Main body of a robot tool changer: it joins the robot flange to the lock and holds the air cylinder. Depths run from the coupling face.

- Robot: four M6 on a 63 mm circle at 45°; 40 mm recess, 6 deep; 6 mm dowel at 270°. Flange at most 26 deep.
- Lock cage: flange 6 thick, 56 × 33.5 with a 49.8 round; 38.96 spigot to 9.3 deep; 39 × 1.5 O-ring; M5 screws at 25.5 × 46.5 from behind.
- Piston: 31.8 diameter, rear at 15.3, moving 10 back. Its 11.5 mm spring needs a seat at 27.
- Six M8 × 1 valve cartridges on the 63 mm circle at 0°, ±25°, 180° and 180 ± 25°. They screw in from behind: 9.7 head seated 21.3 deep, with a 6.5 × 1 O-ring under it; 6.5 nose to 4.7 deep, clamping a 4 × 1.5 O-ring.
- Three pins, 4.99 shank and 4.52 tail: 31.5 radius at 90° and 270°, 36 at 240°.
- Signal plate 14.5 deep, 30.6 wide, inner edge at y 31.2; M3 screws at x ±8, y 36.
- Sensors, optional: two 4 mm magnetic switches beside the cylinder, at 281.5° and 11 deep (locked), 258.5° and 19 deep (unlocked); a bracket on the flat at y −36, two M3 at x ±12.5, 6 deep.
- Eight M5 ports, 0.7 MPa, wet air.
- M2.5 × 3 set screw with thread sealant, 9.9 deep at 18.1 radius and 167.5°: it shuts the top of the lock air's riser, which would otherwise join both sides of the piston.
- 1,500 a year.

The piston and spring set the depth. A spring seat at 27 mm with 1.5 mm of metal behind it makes 28.5 mm, over the 26 mm allowed. So the cylinder's end sits inside a 5.5 mm pilot that enters the robot's recess, and the body itself is 23 mm thick.

It is turned and milled from 7075-T6, with hard anodising against wear and the wet air. At the air relief in the pilot, the cylinder wall is 2 mm, except where the air duct meets it; 0.7 MPa stresses it to 0.7 × 18 / 2 = 6 MPa.

Six M5 inlets lie 7.5 mm deep, one beside each valve. The two cylinder ports lie 12.5° from their neighbours and 18.5 mm deep, so port centres stay 14 mm apart.

Each pin hole is stepped. Only 0.9 mm of wall separates the two 31.5 mm radius holes from the cage's pocket, so the 5 mm bore is a slip fit there and the 4.5 mm bore grips the tail in solid metal below.

The model, in build123d:

```python
"""Body. Cylinder, valve block and robot flange in one."""

from math import cos, radians, sin, tan
from build123d import *

EDGE = 0.2
LEAD_IN = 0.3
SEAL_LEAD = 0.8  # length of a lead-in that an O-ring passes
BODY_D = 80
BODY_T = 23
RIM_CHAMFER = 0.7
FLAT = 36  # from the axis
BOLT_CIRCLE = 63  # ISO 9409-1-63-4-M6
BOLT_ANGLES = (45, 135, 225, 315)
BOLT_HOLE_D = 6.6
BOLT_SINK_D = 11
BOLT_SINK_DEPTH = 6.5
PILOT_D = 39.98  # ISO 9409-1-63 centring, 40 h8
PILOT_H = 5.5  # the robot's recess is 6 deep
DOWEL_D = 6  # ISO 9409-1-63 dowel hole, H7
DOWEL_DEPTH = 7
DOWEL_ANGLE = 270
POCKET_D = 50  # takes the cage's flange
POCKET_W = 37
POCKET_L = 56.2
POCKET_R = 3.5
POCKET_BLEND = 0.5
MARK_ANGLE = 350  # teaching notch in the rim
MARK_W = 3
MARK_RADIUS = 37
MARK_DEPTH = 3
NOTCH_X = 10.5  # two notches in the flat key a sensor bracket
NOTCH_W = 5
NOTCH_IN = 4
NOTCH_DEPTH = 3.3
NOTCH_MOUTH = 0.5
SLOT_X = 7  # two sensor slots, open to the rear
SLOT_W = 5
SLOT_Z = -7
SLOT_IN = 6
SENSOR_BEDS = ((281.5, -11), (258.5, -19))  # angle and floor: locked, unlocked
SENSOR_BED_W = 4.2
SENSOR_BED_RADII = (22.4, 33.5)  # centres of its round ends
NOTCH_R = 1.5
BRACKET_X = 12.5  # two M3 holes in the flat
BRACKET_Z = -6
BRACKET_DRILL = 5.5
BRACKET_TAP = 4.5
M2_5 = (2.5, 0.45)
M3 = (3, 0.5)
M5 = (5, 0.8)
M8_FINE = (8, 1)
DRILL_POINT = 118
BORE_D = 32
STROKE = 10
FLANGE_T = 6
SPIGOT_BORE_D = 39  # centres the cage in the body
SPIGOT_Z = -9.3  # the piston's front stop
GALLERY_Z = -9.8  # unlock air spreads under the cage
CAGE_GLAND_D = 43
CAGE_GLAND_DEPTH = 1.2
PISTON_T = 5
PISTON_PAD_H = 0.3
PISTON_FOOT_H = 0.7  # the rear pad
PISTON_FRONT = SPIGOT_Z - PISTON_PAD_H
PISTON_REAR = PISTON_FRONT - PISTON_T
PISTON_FOOT = PISTON_REAR - PISTON_FOOT_H
BORE_FLOOR = PISTON_FOOT - STROKE  # the piston's rear stop
RELIEF_D = 36  # lock air enters by this groove, behind the seal's track
RELIEF_W = 1.2
SPRING_SEAT_D = 12
SPRING_SEAT_Z = BORE_FLOOR - 1.7
PORT_SEAT = 39.7  # spot face, from the axis
PORT_SEAT_D = 8
PORT_TAP = 4.8
PORT_DRILL = 6.2
LOCK_ANGLE = 167.5
UNLOCK_ANGLE = 180 - LOCK_ANGLE
CONTROL_Z = -18.5  # the unlock port lies as deep as the lock port
INLET_Z = -7.5  # six pass-through inlets, one beside each valve
DUCT_D = 2.5  # from each control port to its riser
RISER_D = M2_5[0] - M2_5[1]
RISER_RADIUS = 18.1
LOCK_RISER_Z = BORE_FLOOR + 0.6  # ends in the relief
RISER_TAP = 4
CAGE_SCREWS = (25.5, 46.5)
CAGE_SCREW_Z = -16.6  # under the head; the tip of the longest screw stays below the coupling face
CAGE_SCREW_HOLE_D = 5.5
CAGE_SCREW_SINK_D = 9.5
PINS = ((BOLT_CIRCLE / 2, 90), (BOLT_CIRCLE / 2, 270), (36, 240))
PIN_SINK_D = 6.8
PIN_SINK_DEPTH = 1
PIN_SINK_GAP = 3  # where two of the counterbores open into the flange's pocket
PIN_HOLES = ((5, 6.5), (4.5, 13.2))  # H7: diameter and depth
PIN_PUNCH_D = 2.5  # a worn pin is driven out from the rear
VALVE_PITCH = 25
VALVE_ANGLES = tuple(side + k * VALVE_PITCH for side in (0, 180) for k in (-1, 0, 1))
RECESS_D = 10.2
RECESS_DEPTH = 1.8
RECESS_CHAMFER = 0.25
CONE_D = 7.4
THROAT_D = 4.7
SEAT_GLAND = (-3.45, -4.7)  # the body's shoulder and the valve cartridge's nose
VALVE_BORE_D = M8_FINE[0] - M8_FINE[1]
VALVE_TAP_Z = -11
VALVE_SEAL_BORE = (8.3, 3.8)  # diameter, and depth from the rear
VALVE_SINK = (10.2, 1.7)
RETAINER_SEAT_Z = VALVE_SINK[1] - BODY_T
BLOCK_Y = 49.3
BLOCK_Z = -0.5
BLOCK_T = 14
PLATE_W = 30.6
PLATE_BOTTOM = -18.1
PLATE_R = 3
BLOCK_SCREW_X = 8
BLOCK_SCREW_Y = 36
BLOCK_SCREW_HOLE_D = 3.4
BLOCK_TAP = 7
BLOCK_SINK_D = 3.9
LEDGE_Z = BLOCK_Z - BLOCK_T  # the plate's seat in the body's rear
LEDGE_W = PLATE_W + 0.4
LEDGE_Y = BLOCK_Y + PLATE_BOTTOM - 0.2
UP = (Align.CENTER, Align.CENTER, Align.MIN)
DOWN = (Align.CENTER, Align.CENTER, Align.MAX)


def polar(radius, angle, z=0):
    return (radius * cos(radians(angle)), radius * sin(radians(angle)), z)


def radial(radius, angle, z):
    """The plane whose normal points away from the body's axis, with its x along the rim."""
    return Plane(polar(radius, angle, z), x_dir=polar(1, angle + 90), z_dir=polar(1, angle))


def point_height(d):
    return d / 2 / tan(radians(DRILL_POINT / 2))


def half_section(points, rounds=()):
    """A turned outline of (radius, z) corners; rounds lists (corner, fillet radius)."""
    with BuildSketch(Plane.XZ) as section:
        with BuildLine():
            Polyline(*points, close=True)
        make_face()
        for corner, radius in rounds:
            fillet(section.vertices().sort_by_distance(corner)[0], radius)
    return section.sketch


def hole(*steps, mouth=0, point=False):
    """The room of a stepped hole along -z: steps of (diameter, depth), a chamfer at its mouth, a drill's point at its end."""
    first = steps[0][0] / 2
    corners = [(0, 0), (first + mouth, 0)] + [(first, -mouth)] * bool(mouth)
    for k, (d, depth) in enumerate(steps):
        corners += [(d / 2, -steps[k - 1][1])] * bool(k) + [(d / 2, -depth)]
    corners.append((0, -steps[-1][1] - point * point_height(steps[-1][0])))
    with BuildPart() as room:
        revolve(half_section(corners), Axis.Z)
    return room.part


def pocket_outline():
    """The flange's pocket, which runs into the four bolt counterbores."""
    with BuildSketch() as outline:
        Circle(POCKET_D / 2)
        RectangleRounded(POCKET_W, POCKET_L, POCKET_R)
        with Locations(*[polar(BOLT_CIRCLE / 2, a) for a in BOLT_ANGLES]):
            Circle(BOLT_SINK_D / 2)
        cusps = [v for v in outline.vertices() if POCKET_W / 2 - POCKET_R + 0.1 < abs(v.X) < POCKET_W / 2 + 0.1]
        fillet(cusps, POCKET_BLEND)
    return outline.sketch


def cylinder_section():
    """The body's stepped bore, from the cage's seal gland down to the cylinder's lead-in."""
    gland, seat, bore = CAGE_GLAND_D / 2, SPIGOT_BORE_D / 2, BORE_D / 2
    step = -FLANGE_T - CAGE_GLAND_DEPTH
    return [(gland, step), (seat + EDGE, step), (seat, step - EDGE), (seat, GALLERY_Z), (bore + LEAD_IN, GALLERY_Z), (bore, GALLERY_Z - SEAL_LEAD)]


def body_section():
    rim, pilot, c = BODY_D / 2, PILOT_D / 2, RIM_CHAMFER
    return [
        (0, -BODY_T - PILOT_H), (pilot - c, -BODY_T - PILOT_H), (pilot, c - BODY_T - PILOT_H), (pilot, -BODY_T), (rim - c, -BODY_T), (rim, c - BODY_T),
        (rim, -c), (rim - c, 0), (CAGE_GLAND_D / 2, 0), *cylinder_section(),
        (BORE_D / 2, BORE_FLOOR + RELIEF_W), (RELIEF_D / 2, BORE_FLOOR + RELIEF_W), (RELIEF_D / 2, BORE_FLOOR),
        (SPRING_SEAT_D / 2 + LEAD_IN, BORE_FLOOR), (SPRING_SEAT_D / 2, BORE_FLOOR - LEAD_IN), (SPRING_SEAT_D / 2, SPRING_SEAT_Z), (0, SPRING_SEAT_Z),
    ]


def valve_section():
    """A valve's room in the body, from the recess through to the rear face."""
    recess, throat, bore, tapped, seal, sink = RECESS_D / 2, THROAT_D / 2, VALVE_BORE_D / 2, M8_FINE[0] / 2, VALVE_SEAL_BORE[0] / 2, VALVE_SINK[0] / 2
    step = VALVE_SEAL_BORE[1] - BODY_T
    return [
        (0, 0), (recess + RECESS_CHAMFER, 0), (recess, -RECESS_CHAMFER), (recess, -RECESS_DEPTH), (CONE_D / 2, -RECESS_DEPTH), (throat, throat - CONE_D / 2 - RECESS_DEPTH),
        (throat, SEAT_GLAND[0]), (bore, SEAT_GLAND[0]), (bore, VALVE_TAP_Z), (tapped, VALVE_TAP_Z), (tapped, step), (seal, step),
        (seal, RETAINER_SEAT_Z + LEAD_IN), (seal + LEAD_IN * tan(radians(30)), RETAINER_SEAT_Z), (sink, RETAINER_SEAT_Z), (sink, -BODY_T), (0, -BODY_T),
    ]


rear = Plane(origin=(0, 0, -BODY_T), x_dir=(1, 0, 0), z_dir=(0, 0, -1))
flat = radial(FLAT, 270, 0)
pin_seat = hole((PIN_SINK_D, PIN_SINK_DEPTH), *PIN_HOLES)
block_hole = hole((M3[0], BLOCK_TAP), (BLOCK_SCREW_HOLE_D, -LEDGE_Z), mouth=(BLOCK_SINK_D - M3[0]) / 2)
bracket_hole = hole((M3[0], BRACKET_TAP), (M3[0] - M3[1], BRACKET_DRILL), mouth=EDGE, point=True)
dowel_hole = hole((DOWEL_D, DOWEL_DEPTH), mouth=LEAD_IN)
control_port = hole((M5[0], PORT_TAP), (M5[0] - M5[1], PORT_DRILL), (DUCT_D, PORT_SEAT - RISER_RADIUS), mouth=LEAD_IN, point=True)
inlet_port = hole((M5[0], PORT_TAP), (M5[0] - M5[1], PORT_SEAT - BOLT_CIRCLE / 2), mouth=LEAD_IN)
unlock_riser = hole((RISER_D, GALLERY_Z - CONTROL_Z), point=True)
lock_riser = hole((M2_5[0], RISER_TAP), (RISER_D, GALLERY_Z - LOCK_RISER_Z), point=True)
control = [radial(PORT_SEAT, a, CONTROL_Z) for a in (LOCK_ANGLE, UNLOCK_ANGLE)]
inlets = [radial(PORT_SEAT, a, INLET_Z) for a in VALVE_ANGLES]
with BuildPart() as valve:
    revolve(half_section(valve_section()), Axis.Z)
with BuildPart() as body:
    revolve(half_section(body_section()), Axis.Z)
    split(bisect_by=flat, keep=Keep.BOTTOM)
    # Coupling face
    extrude(pocket_outline(), -FLANGE_T, mode=Mode.SUBTRACT)
    with Locations(*[polar(BOLT_CIRCLE / 2, a) for a in BOLT_ANGLES]):
        CounterBoreHole(BOLT_HOLE_D / 2, BOLT_SINK_D / 2, BOLT_SINK_DEPTH)
    with Locations(*[Rot(0, 0, a + 180) * Pos(-BOLT_CIRCLE / 2, 0) for a in VALVE_ANGLES]):
        add(valve.part, mode=Mode.SUBTRACT)
    with Locations(*[polar(*pin) for pin in PINS]):
        add(pin_seat, mode=Mode.SUBTRACT)
        Hole(PIN_PUNCH_D / 2)
    Box(PIN_SINK_GAP, BOLT_CIRCLE, PIN_SINK_DEPTH, align=DOWN, mode=Mode.SUBTRACT)
    with Locations((-BLOCK_SCREW_X, BLOCK_SCREW_Y), (BLOCK_SCREW_X, BLOCK_SCREW_Y)):
        add(block_hole, mode=Mode.SUBTRACT)
    with BuildSketch():
        SlotCenterPoint(polar(BODY_D / 2, MARK_ANGLE), polar(MARK_RADIUS, MARK_ANGLE), MARK_W)
    extrude(amount=-MARK_DEPTH, mode=Mode.SUBTRACT)
    with BuildSketch():
        with Locations((-NOTCH_X, -FLAT), (NOTCH_X, -FLAT)):
            RectangleRounded(NOTCH_W, 2 * NOTCH_IN, NOTCH_R)
            RegularPolygon(NOTCH_W / 2 + NOTCH_MOUTH, 4)
    extrude(amount=-NOTCH_DEPTH, mode=Mode.SUBTRACT)
    # Flat
    with BuildSketch(flat):
        with Locations((-SLOT_X, -BODY_T), (SLOT_X, -BODY_T)):
            RectangleRounded(SLOT_W, 2 * (BODY_T + SLOT_Z), NOTCH_R)
    extrude(amount=-SLOT_IN, mode=Mode.SUBTRACT)
    with Locations(flat):
        with Locations((-BRACKET_X, BRACKET_Z), (BRACKET_X, BRACKET_Z)):
            add(bracket_hole, mode=Mode.SUBTRACT)
    # Rear: cage screws, dowel hole, sensor beds and the signal plate's seat
    with Locations(rear):
        with GridLocations(*CAGE_SCREWS, 2, 2):
            CounterBoreHole(CAGE_SCREW_HOLE_D / 2, CAGE_SCREW_SINK_D / 2, BODY_T + CAGE_SCREW_Z)
        with Locations(polar(BOLT_CIRCLE / 2, -DOWEL_ANGLE)):
            add(dowel_hole, mode=Mode.SUBTRACT)
    for angle, floor in SENSOR_BEDS:
        with BuildSketch(Plane.XY.offset(floor)):
            SlotCenterPoint(polar(sum(SENSOR_BED_RADII) / 2, angle), polar(SENSOR_BED_RADII[0], angle), SENSOR_BED_W)
        extrude(amount=-BODY_T, mode=Mode.SUBTRACT)
    with BuildSketch(Plane.XY.offset(LEDGE_Z)):
        with Locations((0, BODY_D / 2)):
            RectangleRounded(LEDGE_W, BODY_D - 2 * LEDGE_Y, PLATE_R)
    extrude(amount=-BODY_T, mode=Mode.SUBTRACT)
    # Air ports in the rim, and the ducts to both sides of the piston
    with Locations(*control, *inlets):
        Cylinder(PORT_SEAT_D / 2, 1, align=UP, mode=Mode.SUBTRACT)
    with Locations(*control):
        add(control_port, mode=Mode.SUBTRACT)
    with Locations(*inlets):
        add(inlet_port, mode=Mode.SUBTRACT)
    with Locations(polar(RISER_RADIUS, UNLOCK_ANGLE, GALLERY_Z)):
        add(unlock_riser, mode=Mode.SUBTRACT)
    with Locations(polar(RISER_RADIUS, LOCK_ANGLE, GALLERY_Z)):
        add(lock_riser, mode=Mode.SUBTRACT)

result = body.part
```
